A robot shows its state by a ring of light near the tool. Design the ring that spreads the light, 1,500 a year.

- It surrounds an aluminium seat 70.8 mm across, between two flat faces 8 mm apart.
- A soft gasket lies on each face and is 0.8 mm thick when squeezed.
- Twelve LEDs shine outward through 5 mm holes in the seat, evenly spaced at mid-height.
- The neighbouring skins are 77 mm across; the ring may stand up to 1 mm proud of them.
- The light should look even from all sides.
- It is assembled at 20 °C and works from -10 to 50 °C, in water jets, and gets knocks from tools and crates.

Light has to pass, but the twelve bright points should not show. Opal polycarbonate scatters it and bears knocks, and injection moulding gives the finished ring in one shot.

The gaskets leave 8 - 2 × 0.8 = 6.4 mm, which is the ring's height. Its wall is 3.2 mm thick, to give the light some depth in which to spread between LEDs 18.5 mm apart. Evenness still has to be seen on a sample.

The bore clears the seat by at least 0.15 mm a side. At -10 °C the plastic shrinks about 0.1 mm more across the diameter than the aluminium, so it does not grip and crack. Outside, the ring is 77.8 mm across at its wider end, 0.4 mm proud of the skins, so light also leaves along the arm. Both round faces have 1° of draft in the same direction, which keeps the wall even and lets the ring leave its mould.

The part in build123d (millimetres):

```python
"""Diffuser."""

import math
from dataclasses import dataclass
from build123d import *

SEAM_GAP = 0.5
SLIDE_RING_WALL = 1.6
SEAM_CORD = 1
SEAL_GROOVE_WIDTH = 1.5
GASKET_SQUEEZED = 0.8
FLOOR_WIDTH = 6.5  # the ledge on which an output flange seats
PLATE_PILOT = 2
RUNNING_GAP = 0.75  # on both sides of the motor encoder's ring; the lengths that set it take 0.45 at most
SET_GAP = 0.5  # under the output encoder's ring, which is set on a feeler gauge
ENCODER_HEIGHT = 6
CARRIER_FLANGE = 1.5
CARRIER_RIM = 3.5
BOARD = 1.6
MOSFET_HEIGHT = 1
GAP_PAD_SQUEEZED = 2
GROMMET_WALL = 0.9


@dataclass(frozen=True)
class Size:
    """A joint module. Its z is the joint's axis, with the cap up; the side branch leaves the origin along +x."""

    name: str
    r: float
    front: float  # origin to the turning seam
    top: float  # origin to the cap's face
    rim: float  # origin to the slanted rim, on the axis
    cap_edge: float
    cap_facet: float  # where the cap's face falls away from the branch; 0 for none
    pillar_r: float
    pillar_count: int
    wall: float
    neck: float  # depth of the sleeve that takes the output flange
    sleeve_r: float
    sunk: float  # the circular spline's face, below the sleeve's end
    seal: float  # width of the joint seal, and height of the collar on which it runs
    seam_screw: tuple  # thread, length, count
    gear: int  # catalogue size
    gear_r: float
    gear_length: float
    spline_r: float
    spline_length: float
    cup_r: float
    gear_screw: tuple  # thread, length, count, radius
    spline_screw: tuple
    plate_screw: tuple
    brake_screw: tuple
    bearing_plate: float
    brake_plate: float
    stator_r: float
    rotor_r: float
    stack: float
    end_turns: float
    bearing: tuple  # bore, outside, width, outside of the inner ring
    rotor_bore: float
    shaft_bore: float
    drive_seat: float  # under the wave generator and the brake's hub
    tip_seal: tuple  # shaft, outside, width
    plate_seal: tuple
    tube: tuple  # outside, bore
    tube_bearing: tuple
    brake_r: float
    brake_length: float
    encoder_r: float
    heat_boss: tuple  # length and width, under the row of MOSFETs
    pillars: tuple  # under the board, under the cap, under the tie bridge
    grommet: float  # its bore
    way: float  # width of the cable way on the branch's side

    room_r = property(lambda s: s.r - s.wall)
    neck_r = property(lambda s: s.r - SLIDE_RING_WALL)
    collar_r = property(lambda s: min(s.sleeve_r - 1, s.gear_r - 3))
    o_ring_bore = property(lambda s: 2 * (s.sleeve_r - SEAM_CORD))
    dowel_r = property(lambda s: s.sleeve_r - FLOOR_WIDTH / 2)
    pilot_r = property(lambda s: s.stator_r - 1)
    board_r = property(lambda s: s.room_r - 0.6)
    lead_r = property(lambda s: s.stator_r - 3)
    way_x = property(lambda s: s.stator_r - 6)
    notch_x = property(lambda s: s.stator_r - 2)
    carrier_r = property(lambda s: s.pillar_r - 4)
    heat_y = property(lambda s: s.encoder_r + 1 + s.heat_boss[1] / 2)
    bridge_x = property(lambda s: s.encoder_r + 4)
    seam_screw_z = property(lambda s: s.seam_screw[0] + 1)
    grommet_r = property(lambda s: s.grommet / 2 + GROMMET_WALL)
    head_angle = property(lambda s: 360 / s.pillar_count)
    z_sleeve = property(lambda s: -s.front - SEAM_GAP)
    z_flange = property(lambda s: s.z_sleeve - s.neck)
    z_spline = property(lambda s: s.z_sleeve - s.sunk)
    z_groove = property(lambda s: s.seal - s.front - SEAL_GROOVE_WIDTH)
    z_gear = property(lambda s: s.z_spline + s.spline_length)
    z_hat = property(lambda s: s.z_gear + s.gear_length)
    z_shoulder = property(lambda s: s.z_hat + s.bearing_plate)
    z_stack = property(lambda s: s.z_shoulder + 1 + s.end_turns)
    z_rear_bearing = property(lambda s: s.z_stack + s.stack + s.end_turns + 1)
    z_deck = property(lambda s: s.z_rear_bearing + PLATE_PILOT)
    z_brake = property(lambda s: s.z_deck + s.brake_plate)
    z_rim = property(lambda s: s.z_brake + CARRIER_RIM)
    z_encoders = property(lambda s: s.z_brake + s.brake_length + RUNNING_GAP + ENCODER_HEIGHT)
    z_tube_bearing = property(lambda s: s.z_encoders + RUNNING_GAP)
    z_carrier = property(lambda s: s.z_tube_bearing + s.tube_bearing[2])
    z_tube_end = property(lambda s: s.z_carrier + SET_GAP + ENCODER_HEIGHT + 0.5)
    z_board = property(lambda s: s.z_rim + CARRIER_FLANGE + s.pillars[0])
    z_pad = property(lambda s: s.z_board - MOSFET_HEIGHT - GAP_PAD_SQUEEZED)
    z_bridge = property(lambda s: s.z_carrier + s.pillars[2])
    z_boss = property(lambda s: s.z_board + BOARD + s.pillars[1])


SMALL = Size("Small", r=38.5, front=46, top=64, rim=33.5, cap_edge=6, cap_facet=0, pillar_r=30.5, pillar_count=3,
             wall=3.5, neck=8.5, sleeve_r=33.5, sunk=0, seal=3, seam_screw=(3, 8, 8),
             gear=14, gear_r=35, gear_length=16.5, spline_r=25, spline_length=7, cup_r=18,
             gear_screw=(3, 25, 8, 32), spline_screw=(3, 16, 8, 22), plate_screw=(3, 12, 3, 30.5), brake_screw=(3, 12, 3, 16),
             bearing_plate=3.5, brake_plate=5.5, stator_r=25, rotor_r=15, stack=10, end_turns=3.5,
             bearing=(17, 26, 5, 19.9), rotor_bore=19, shaft_bore=12, drive_seat=16, tip_seal=(15, 21, 3), plate_seal=(17, 23, 3), tube=(11, 8),
             tube_bearing=(10, 15, 4, 11.8), brake_r=20, brake_length=11, encoder_r=13, heat_boss=(30, 7), pillars=(25, 18, 20), grommet=3.2, way=14)
LIGHT_TOP, LIGHT_BOTTOM, LIGHT_SEAT_R, LIGHT_PROUD = -60, -68, 35.4, 0.4


def section(*corners):
    """The half section of a round piece, from corners (r, z) or (r, z, chamfer)."""
    points = []
    for before, corner, after in zip(corners[-1:] + corners[:-1], corners, corners[1:] + corners[:1]):
        here = Vector(corner[:2])
        points += [here + (Vector(other[:2]) - here).normalized() * corner[2] for other in (before, after)] if len(corner) == 3 else [here]
    with BuildSketch(Plane.XZ, mode=Mode.PRIVATE) as sketch:
        Polygon(*points, align=None)
    return sketch.sketch


DIFFUSER_HEIGHT = LIGHT_TOP - LIGHT_BOTTOM - 2 * GASKET_SQUEEZED

inner, outer, draft = LIGHT_SEAT_R + 0.15, SMALL.r + LIGHT_PROUD, DIFFUSER_HEIGHT * math.tan(math.radians(1))
with BuildPart() as ring:
    revolve(section((inner + draft, 0), (outer, 0), (outer - draft, DIFFUSER_HEIGHT), (inner, DIFFUSER_HEIGHT)), Axis.Z)

result = ring.part
```
